Loose wires and lint inside a robot's base must not reach the drive tyres. Design the guard over one tyre; the robot has two, left and right.

- Tyre: 125 mm across, 32 mm wide, axle 62.5 mm above the floor. It can rise 10 mm and shift about 2 mm fore and aft.
- The drive enters the wheel from the inboard side and moves with the tyre. Beside the tyre, its travel included, it reaches 40 mm ahead of the axle, 25 mm behind it and 104 mm above the floor.
- Chassis plate: top face 30 mm above the floor, with an opening 128 mm long for the tyre.
- M4 tapped holes in the plate, 24 mm inboard of the tyre's middle plane, 87 mm ahead of and behind the axle.
- Two upright floor sensors with M12 threads stand in the plate, in the tyre's middle plane, 84 mm ahead and behind. They take lock nuts.
- The base's round cover has an inside radius of 230 mm; the tyre's middle is 194 mm from its centre.
- Only light knocks. 100 a year.

A strip bent over the tyre like an arch is strong enough, since nothing heavy rests on it. It is 1.5 mm 5052 aluminium, laser cut, bent from the feet toward the crown, and tumbled to take the edges off.

Inboard, the strip ends 1.5 mm beyond the tyre. Outboard, its edge follows the round cover, 3 mm inside it; if it ended 2 mm beyond the tyre, up to 18 mm would be open there. The uprights stand 69 mm from the axle, which leaves about 5 mm when the tyre has shifted. The crown's underside is 142 mm above the floor, so a fully raised tyre still clears it by 7 mm. Sloping shoulders join the two.

Each foot has a 12.5 mm hole for the floor sensor, whose lock nut also holds the foot down. The M4 screws sit in lugs on the inboard side. On the outboard side the feet follow the round cover too, 3 mm inside it, and their corners are rounded to 18 mm. Turned round, the same piece fits the other wheel.

An arch alone would not keep wires and lint off the tyre: its inboard side would be open, 138 mm long and 112 mm high. So a cheek, bent down from the crown's edge, closes that side, 2 mm clear of the tyre. It ends 1 mm above the plate, so that the feet seat first, and it overlaps the uprights' edges with 0.5 mm of play, so that it can't lean onto the tyre. Slots about 2 mm wide free the ends of its bend. It is bent after the feet and before the arch, whose bends then need a punch taller than the cheek.

The drive passes through a notch in the middle of the cheek's lower edge, 86 mm wide and 77 mm high. That clears it by 3 mm ahead and, with the tyre raised, by 3 mm above. But it leaves 18 mm open behind the drive, and about 13 mm above it until the tyre rises. A nylon strip brush closes it there, along the notch's top and rear edges. Its hairs are 30 mm long, so that they also cross in the corner. It is glued to the cheek's inboard face, since rivet heads would stand toward the tyre. On the other wheel's guard, the rear length of brush goes on the opposite edge of the notch.

The part in FreeCAD (millimetres):

```python
"""Wheel guard."""

import math

import FreeCAD as App
import Part
from FreeCAD import Vector

WHEEL_D = 125
GUARD_T, GUARD_W, GUARD_CORNER, GUARD_LUG_L, GUARD_LUG_W = 1.5, 36, 18, 24, 16
GUARD_PATH = ((95, 0), (69, 0), (69, 78), (37, 112))  # half of it: out from the axle, up from the floor plate
COVER_R, COVER_AT, COVER_GAP = 230, 194, 3  # the round cover's inside, its centre from the tyre's middle, and the guard's distance from it
CHEEK = ((43, 77, 3), (43, 1, 3), (70.5, 1), (70.5, 76.4), (38.8, 110), (34, 110), (34, 115))  # half its outline, from the drive's notch round to the bend; its inner face is GUARD_W / 2 from the tyre's middle
CHEEK_PLAY, CHEEK_SLOT = 0.5, (72, 6)  # between cheek and strip; cut from the crown's edge, to free the ends of the bend
FLOOR_SENSOR_D = 12
TYRE_SENSOR_Y = 84
CLEAR = {3: 3.4, 4: 4.5, 5: 5.5, 6: 6.6, 8: 8.4, 10: 10.5, 12: 12.5}

XZ = App.Rotation(Vector(1, 0, 0), 90)
YZ = App.Rotation(Vector(1, 1, 1), 120)


def pair(centre, apart):
    return [(centre[0] + i * apart / 2, centre[1]) for i in (-1, 1)]


def holes(d, places):
    """The outlines of round holes."""
    return [Part.Wire(Part.makeCircle(d / 2, Vector(x, y, 0))) for x, y in places]


def outline(runs):
    """A closed wire through corners of one point and arcs of three, with straight lines between them."""
    edges = []
    for run, following in zip(runs, runs[1:] + runs[:1]):
        if len(run) == 3:
            edges.append(Part.Arc(*run).toShape())
        if run[-1].distanceToPoint(following[0]) > 1e-6:
            edges.append(Part.LineSegment(run[-1], following[0]).toShape())
    return Part.Wire(edges)


def section(points, rotation=XZ):
    """A face of straight sides; a third number rounds that corner."""
    corners = [Vector(p[0], p[1], 0) for p in points]
    runs = []
    for i, (point, corner) in enumerate(zip(points, corners)):
        if len(point) == 2:
            runs.append((corner,))
            continue
        radius = point[2]
        before = (corners[i - 1] - corner).normalize()
        after = (corners[(i + 1) % len(corners)] - corner).normalize()
        half = before.getAngle(after) / 2
        start = corner + before * (radius / math.tan(half))
        middle = corner + (before + after).normalize() * (radius / math.sin(half) - radius)
        end = corner + after * (radius / math.tan(half))
        runs.append((start, middle, end))
    face = Part.Face(outline(runs))
    face.Placement = App.Placement(Vector(0, 0, 0), rotation)
    return face


def mirrored(half):
    return [*half, *[(-p[0], *p[1:]) for p in reversed(half)]]


def folded(path, t, rotation=XZ):
    """The section of a bent sheet that lies left of the path, with an inside radius of one thickness."""
    ways = [(Vector(*b, 0) - Vector(*a, 0)).normalize() for a, b in zip(path, path[1:])]
    near, far = [], []
    for point, before, after in zip(path, [ways[0], *ways], [*ways, ways[-1]]):
        other = Vector(*point, 0) + Vector(0, 0, 1).cross(before + after) * (t / (1 + before.dot(after)))
        turn = before.cross(after).z
        radii = ((), ()) if abs(turn) < 1e-6 else ((2 * t,), (t,)) if turn > 0 else ((t,), (2 * t,))
        near.append((*point, *radii[0]))
        far.append((other.x, other.y, *radii[1]))
    return section(near + far[::-1], rotation)


def guard_path():
    return mirrored(GUARD_PATH)[::-1]


def guard_plan(length):
    """Its outline between tips that lie this far apart. A floor sensor stands in each foot, and the lugs for its screws point inboard, to +y."""
    lugs, sensors = length - GUARD_LUG_W, length - 2 * (GUARD_PATH[0][0] - TYRE_SENSOR_Y)
    tip, edge = length / 2, GUARD_W / 2 - CHEEK_PLAY
    slot_x, slot_y = CHEEK_SLOT[0] / 2, GUARD_W / 2 - CHEEK_SLOT[1] / 2
    rim = COVER_R - COVER_GAP  # drawn upright, so it leans by 0.5 across the uprights' thickness; the laser cuts it square

    # the rounded corner touches both the tip and the rim
    corner_x = tip - GUARD_CORNER
    corner_y = COVER_AT - math.sqrt((rim - GUARD_CORNER) ** 2 - corner_x ** 2)
    corner = Vector(corner_x, corner_y, 0)
    out = Vector(1, 0, 0)
    away = (corner - Vector(0, COVER_AT, 0)).normalize()
    rim_end = corner + away * GUARD_CORNER

    right = [
        (rim_end, corner + (away + out).normalize() * GUARD_CORNER, corner + out * GUARD_CORNER),
        (
            Vector(tip, GUARD_LUG_L, 0),
            Vector(lugs / 2, GUARD_LUG_L + GUARD_LUG_W / 2, 0),
            Vector(tip - GUARD_LUG_W, GUARD_LUG_L, 0),
        ),
        (Vector(tip - GUARD_LUG_W, edge, 0),),
        (Vector(slot_x, edge, 0),),
        (Vector(slot_x, slot_y, 0),),
    ]
    left = [tuple(Vector(-p.x, p.y, 0) for p in reversed(run)) for run in reversed(right)]
    front = (Vector(-rim_end.x, rim_end.y, 0), Vector(0, COVER_AT - rim, 0), rim_end)

    screw_holes = holes(CLEAR[4], pair((0, GUARD_LUG_L), lugs))
    sensor_holes = holes(CLEAR[FLOOR_SENSOR_D], pair((0, 0), sensors))
    return Part.makeFace([outline([front, *right, *left]), *screw_holes, *sensor_holes], "Part::FaceMakerBullseye")


def make_cheek():
    """Bent down from the crown's inboard edge. A strip brush is glued to it above and behind the drive."""
    crown, face = GUARD_PATH[-1][1], GUARD_W / 2
    sheet = folded([(0, crown), (face, crown), (face, 0)], GUARD_T, YZ)
    sheet.translate(Vector(-WHEEL_D, 0, 0))
    cheek = sheet.extrude(Vector(2 * WHEEL_D, 0, 0))
    return cheek.common(section(mirrored(CHEEK)).extrude(Vector(0, GUARD_W, 0)))


strip = folded(guard_path(), GUARD_T)
strip.translate(Vector(0, -GUARD_W, 0))
guard = strip.extrude(Vector(0, 2 * GUARD_W, 0))
guard = guard.common(guard_plan(2 * GUARD_PATH[0][0]).extrude(Vector(0, 0, WHEEL_D)))
guard = guard.fuse(make_cheek()).removeSplitter()

result = guard
Part.show(result)
```
